A coil spring holds a model car's steering cam shut, and this part passes its force to a retaining clip on an 8 mm nylon tube. The spring is 13.3 mm outside, of 1.5 mm wire, 23.7 mm long when free, with a rate of 8.7 N/mm; it should press with about 80 N. Measured from its lower seat, the clip's underside is at 15.5 mm. The clip is 12 mm across and open on one side. When the cam gives way, a sleeve around the tube, 9.9 mm outside, rises 2.6 mm and has to be stopped here; with the servo at its full 1 N m, spring and sleeve then push with about 370 N together. Twelve are needed a year.

The spring's wire runs from 10.3 to 13.3 mm, partly beyond the 12 mm clip and across its open mouth, so it cannot rest on the clip alone. A flat ring spreads the force.

For 80 N the spring must be squeezed by 9.2 mm, to 14.5 mm. With the clip at 15.5 mm that leaves 1 mm for the ring's thickness. The outside is 13 mm, enough to carry nearly all of the wire. The bore is 8.2 mm, free on the tube yet small enough to catch the rising sleeve.

With the cam fully lifted the spring pushes 103 N, and the stopped sleeve up to 267 N more. The spring's mean diameter of 11.8 mm lies just within the clip's edge and the sleeve well within it, so the ring bends only across the clip's mouth, some 6.5 mm wide. A quarter of the 370 N there, on a section of 2.4 x 1 mm, gives about 190 MPa. Steel C45 yields at 340 MPa or more, so 1 mm is enough. It is turned, drilled, parted off and blackened.

CAD program (OpenSCAD, mm):

```openscad
// Saver washer, its underside on z = 0, which is 14.5 mm above the spring's lower seat.
// SAVER_SPRING and SAVER_CLIP_Z are heights above the ground the car stands on; that seat is at 41.

$fn = 96;

PLAY = 0.2;
SAVER_TUBE_D = 8;
SAVER_HUB_D = 13;
SAVER_SPRING = [41, 55.5];
SAVER_CLIP_Z = 56.5;

SAVER_BORE = SAVER_TUBE_D + PLAY;

eps = 0.01;

module saver_washer() {
    thickness = SAVER_CLIP_Z - SAVER_SPRING[1];
    difference() {
        cylinder(d = SAVER_HUB_D, h = thickness);
        translate([0, 0, -eps])
            cylinder(d = SAVER_BORE, h = thickness + 2 * eps);
    }
}

saver_washer();
```
